- Needed: 200 a year, for a racing quadcopter used outdoors up to 35 °C.
- The part doubles the centre of the frame from below and carries the battery.
- Datum: centre of its top face, x across, y aft.
- Frame above: 54 × 57 mm, with a tail 38 mm wide that ends at y = 34. Its underside is flat but for a window 20 × 40 mm in the middle and a channel for the strap, 17 mm wide and centred on y = 2. The channel is 3 mm high, and ramps down to this plate's top face between x = ±16 and x = ±22.
- M3 pan-head screws enter from below at (±15.25, ±15.25), (±14.2, -24.3) and (±14.2, 29.2). Their heads are 5.6 mm wide and 2.4 mm high, and mustn't touch the battery.
- Battery below: 35 mm wide, on a rubber pad 22 × 46 mm.
- A strap, 15 × 1.2 mm and centred on y = 2, runs across the top face and down both sides of the battery. It must be replaceable from below.
- The battery weighs 0.15 kg and pulls on the strap with 11 N in a hard climb.

The strap, not the battery's weight, shapes this plate. It is 4 mm of solid PETG, printed with its counterbores upward, and it follows the frame's outline so that the whole centre is doubled.

Counterbores 6.2 mm wide and 2.6 mm deep sink each screw head 0.2 mm below the face and leave 1.4 mm under it.

Two slots, 17 mm long for the 15 mm strap, open at the battery's sides. Their outer walls slope inward toward the top, so a strap pushed up from below turns across the plate by itself. A 2.5 mm bevel on each inner top edge eases the strap's bend. The slots leave a rim only 1.5 mm wide at the underside, but the strap bears on the inner edges, so its 11 N doesn't pass through that rim.

The part in build123d (millimetres):

```python
"""Bottom plate. Its underside is z = 0, so the brief's datum is at z = 4."""

from build123d import *

UP = (Align.CENTER, Align.CENTER, Align.MIN)
M3_CLEAR = 3.4
M3_SINK = 6.2
PACK_W = 35
PACK_Y = 2
STRAP_W = 15
STRAP_WAY, STRAP_BEVEL, STRAP_RAMP = 3, 2.5, (16, 22, 25.5)  # height of the strap's passage, and where its ramps begin, meet and end
CENTRE_W, CENTRE_L, CENTRE_R = 54, 57, 3
TAIL_W, TAIL_Y = 38, 34
CENTRE_WINDOW = 20
PLATE_T = 4
PLATE_SINK = 2.6
FOOT_X = 14.2
FOOT_YS = (-24.3, 29.2)
STACK = 30.5
STACK_HOLES = [(x * STACK / 2, y * STACK / 2) for x in (-1, 1) for y in (-1, 1)]
FEET = [(x * FOOT_X, y) for x in (-1, 1) for y in FOOT_YS]


def centre_outline():
    with BuildSketch() as outline:
        RectangleRounded(CENTRE_W, CENTRE_L, CENTRE_R)
        with Locations((0, TAIL_Y / 2)):
            RectangleRounded(TAIL_W, TAIL_Y, CENTRE_R)
    return outline.sketch


def strap_passage():
    """An arch through which a strap is pushed from below, over the bottom plate, whose top is z = 0 in this function only. What lies above that is the frame's channel, which flares at the frame's window."""
    (crown, knee, mouth), edge, window = STRAP_RAMP, PACK_W / 2, CENTRE_WINDOW / 2
    half = [(window, STRAP_WAY + 2), (window + 3, STRAP_WAY), (crown, STRAP_WAY), (knee, 0), (mouth, -PLATE_T), (edge, -PLATE_T), (edge, -STRAP_BEVEL), (edge - STRAP_BEVEL, 0)]
    with BuildPart() as passage:
        with BuildSketch(Plane.XZ.offset(-PACK_Y)):
            with BuildLine():
                Polyline(*half, *[(-x, z) for x, z in half[::-1]], close=True)
            make_face()
        extrude(amount=STRAP_W / 2 + 1, both=True)
    return passage.part


with BuildPart() as plate:
    extrude(centre_outline(), PLATE_T)
    with Locations(*STACK_HOLES, *FEET):
        Cylinder(M3_CLEAR / 2, PLATE_T, align=UP, mode=Mode.SUBTRACT)
        Cylinder(M3_SINK / 2, PLATE_SINK, align=UP, mode=Mode.SUBTRACT)
    with Locations((0, 0, PLATE_T)):
        add(strap_passage(), mode=Mode.SUBTRACT)

result = plate.part
```
